Design the housing that collects the air round a robot vacuum's fan wheel, which is 56 mm across and turns anticlockwise, seen from above, at 14,000 rpm for about 1 kPa. From the wheel's axis, x ahead, with z = 0 at the joint to the intake duct below, the blades start at 12 mm radius and span z = 2.6 to 10, and the wheel's back ends at 11.4; the duct's open top has 2 mm walls, 1.8 to 2.6 where they slant, within an outline with corners at (39.2, ±44), (30.2, ±44) and (-22, ±17), rounded to 3, 6 and 14 mm, and must be joined airtight. Rubber grommets for a 7 mm hole in a 2 mm panel wait at (20, 49), (20, -49) and (-41, 26), with the panel's underside at z = 0; the motor's plate closes the top, at most 16 mm up, and the air may leave into the chamber round the fan, which reaches 54 mm astern and 69 to each side. Yearly need: 150,000.

Small gaps round a fast wheel call for a stiff plastic that hardly swells in damp air, so this is moulded in PBT-GF30.

The base is a 2 mm plate that does three jobs: it roofs the duct, carries the 28 mm inlet, and reaches out in three arms to the grommets. A low rim under it fits inside the duct's walls and locates them. Ultrasonic welding can't be relied on to be airtight here: plate and walls meet on flat faces, with no ridge to gather the heat, and even with a ridge PBT, which is semi-crystalline, sets too quickly to seal reliably. The duct is therefore glued on, with an unbroken bead of two-part epoxy, 1 mm thick, all round the top of its walls. Pressed flat, the bead fills what unevenness the two mouldings leave; what it squeezes outward is wiped off flush, and a clamp holds the duct until the glue has set. The bead is laid on in assembly, so the model below shows only the flat faces and the rim. The inlet's lower edge is flared by 1 mm. The blades run 0.6 mm above the plate, which limits leakage back to the inlet.

On the plate stands a spiral wall, 14 mm high over all. Four arcs, each 3 mm larger in radius than the last, approximate the spiral and are easy to cut in the mould. The gap to the wheel grows from about 2 mm at the tongue to 12.5 mm before the outlet. The outlet is 20 mm wide and stays open: the chamber takes the air, so a further duct would only add friction. Three posts outside the spiral take the screws of the motor's plate.

The model, in FreeCAD:

```python
"""Fan volute. The origin is on the wheel's axis, 36 below the joint to the duct: the brief's z = 0 is z = 36 here."""

import math
import FreeCAD as App
import Part
from FreeCAD import Vector

DRAFT = 0.6
THIN = 2
SMALL = 2.2  # thread-forming screws
PILOT = {SMALL: 1.75}
BOSS = {SMALL: 4.6}
CORNER_R = 1
FAN_X = -113
FAN_Z = 36
FAN_H = 14
EYE_R = 14
SCROLL_R, SCROLL_STEP, SCROLL_MOUTH = 32, 3, (-18, -46)
DUCT_FRONT = -73.8
DUCT_Y = 44
FAN_MOUNTS, FAN_SCREWS = ((20, 49), (20, -49), (-41, 26)), ((-8, 41.2), (25.5, -26), (-16.6, -40))


def polar(r, angle, at=(0, 0), z=0):
    return Vector(at[0] + r * math.cos(math.radians(angle)), at[1] + r * math.sin(math.radians(angle)), z)


def tan(angle):
    return math.tan(math.radians(angle))


def outline(*corners):
    """A flat face through corners (x, y, radius)."""
    points = [Vector(x, y, 0) for x, y, radius in corners]
    bends = []
    for k, p in enumerate(points):
        radius = corners[k][2]
        u = (points[k - 1] - p).normalize()
        v = (points[(k + 1) % len(points)] - p).normalize()
        half = u.getAngle(v) / 2
        reach = radius / math.tan(half)
        middle = p + (u + v).normalize() * (radius / math.sin(half) - radius)
        bends.append((p + u * reach, middle, p + v * reach))
    edges = []
    for k, bend in enumerate(bends):
        edges.append(Part.Arc(*bend).toShape())
        edges.append(Part.LineSegment(bend[2], bends[(k + 1) % len(bends)][0]).toShape())
    return Part.Face(Part.Wire(edges))


def mirrored(*corners):
    """An outline that is symmetric about x, from its +y half."""
    return outline(*corners, *[(x, -y, radius) for x, y, radius in reversed(corners)])


def hull(x0, r0, x1, r1):
    """The outline round two circles on the x axis, the second towards -x."""
    turn = math.degrees(math.acos((r0 - r1) / (x1 - x0)))
    a, b, c = [polar(r0, t, (x0, 0)) for t in (-turn, 0, turn)]
    d, e, f = [polar(r1, t, (x1, 0)) for t in (turn, 180, -turn)]
    edges = [Part.Arc(a, b, c), Part.LineSegment(c, d), Part.Arc(d, e, f), Part.LineSegment(f, a)]
    return Part.Face(Part.Wire([edge.toShape() for edge in edges]))


def prism(face, z0, z1):
    """The face at z0, extruded to z1."""
    return face.translated(Vector(0, 0, z0)).extrude(Vector(0, 0, z1 - z0))


def scroll(z0, z1, inset=0, past=0):
    """A four-centre spiral with its outlet, drawn at z0; the draft narrows it on the way to z1."""
    h = SCROLL_STEP / 2
    centres = (h, -h), (h, h), (-h, h), (-h, -h)
    narrowing = abs(z1 - z0) * tan(DRAFT)

    # spiral: conical walls between two flat ends
    faces, closing = [], []
    for z, inward in ((z0, inset), (z1, inset + narrowing)):
        arcs = [[polar(SCROLL_R + k * SCROLL_STEP - inward, 180 + 90 * k + a, at, z) for a in (0, 45, 90)] for k, at in enumerate(centres)]
        line = arcs[-1][2], arcs[0][0]
        closing.append(line)
        edges = [Part.Arc(*arc).toShape() for arc in arcs] + [Part.LineSegment(*line).toShape()]
        faces.append(Part.Face(Part.Wire(edges)))
    for k, at in enumerate(centres):
        r = SCROLL_R + k * SCROLL_STEP - inset
        side = Part.LineSegment(polar(r, 180 + 90 * k, at, z0), polar(r - narrowing, 180 + 90 * k, at, z1)).toShape()
        faces.append(side.revolve(Vector(at[0], at[1], 0), Vector(0, 0, 1), 90))
    (a, b), (c, d) = closing
    faces.append(Part.Face(Part.makePolygon([a, b, d, c, a])))
    shell = Part.makeShell(faces)
    shell.sewShape()
    spiral = Part.makeSolid(shell)

    # outlet: a wedge that tapers along y, stood up along z
    x0, x1 = -h - SCROLL_R - 3 * SCROLL_STEP + inset, SCROLL_MOUTH[0] - inset
    length = past - SCROLL_MOUTH[1]
    low, high = (0, narrowing) if z1 > z0 else (narrowing, 0)
    outlet = Part.makeWedge(
        x0 + low, min(z0, z1), h, h, x0 + high,
        x1 - low, max(z0, z1), length - low, length - high, x1 - high,
    ).rotated(Vector(0, 0, 0), Vector(1, 0, 0), 90)
    return spiral.fuse(outlet).removeSplitter()


def duct_outline(inset=0):
    x = DUCT_FRONT - FAN_X - inset
    return mirrored((x, DUCT_Y - inset, 3 - inset), (x - 9 + inset, DUCT_Y - inset, 6 - inset), (-22 + inset, 17 - inset, 14 - inset))


floor, top = FAN_Z + THIN, FAN_Z + FAN_H

pads = [prism(duct_outline(), FAN_Z, floor)]
for x, y in FAN_MOUNTS:
    lug = prism(hull(math.hypot(x, y), 5.5, 25, 8), FAN_Z, floor)
    pads.append(lug.rotated(Vector(0, 0, 0), Vector(0, 0, 1), math.degrees(math.atan2(y, x))))
boss_r = (BOSS[SMALL] + 0.6) / 2
for x, y in FAN_SCREWS:
    pads.append(Part.makeCone(boss_r, boss_r - FAN_H * tan(DRAFT), FAN_H, Vector(x, y, FAN_Z)))
# locates the duct while the glue sets; the bead of epoxy, laid on the duct's walls in assembly, is left out
pads.append(prism(duct_outline(THIN + 0.15), FAN_Z, FAN_Z - 1.2).cut(prism(duct_outline(THIN + 0.9), FAN_Z, FAN_Z - 1.2)))
volute = scroll(FAN_Z, top).multiFuse(pads).removeSplitter()

# a pocket whose corner at the floor is rounded
hollow = scroll(top, floor, THIN, 3)
hollow = hollow.makeFillet(CORNER_R, [e for e in hollow.Edges if e.BoundBox.ZMax < floor + 0.01])
volute = volute.cut(hollow)

# the eye, with a lead-in
volute = volute.cut(Part.makeCone(EYE_R + 1, EYE_R, 1, Vector(0, 0, FAN_Z)))
volute = volute.cut(Part.makeCylinder(EYE_R, THIN - 1, Vector(0, 0, FAN_Z + 1)))

for x, y in FAN_MOUNTS:
    volute = volute.cut(Part.makeCylinder(3.5, THIN, Vector(x, y, FAN_Z)))

# cored holes for thread-forming screws, with a lead-in
r, depth = PILOT[SMALL] / 2, top - floor
for x, y in FAN_SCREWS:
    volute = volute.cut(Part.makeCone(r - depth * tan(0.55), r, depth - 0.3, Vector(x, y, floor)))
    volute = volute.cut(Part.makeCone(r, r + 0.3, 0.3, Vector(x, y, top - 0.3)))

result = volute.removeSplitter()
Part.show(result)
```
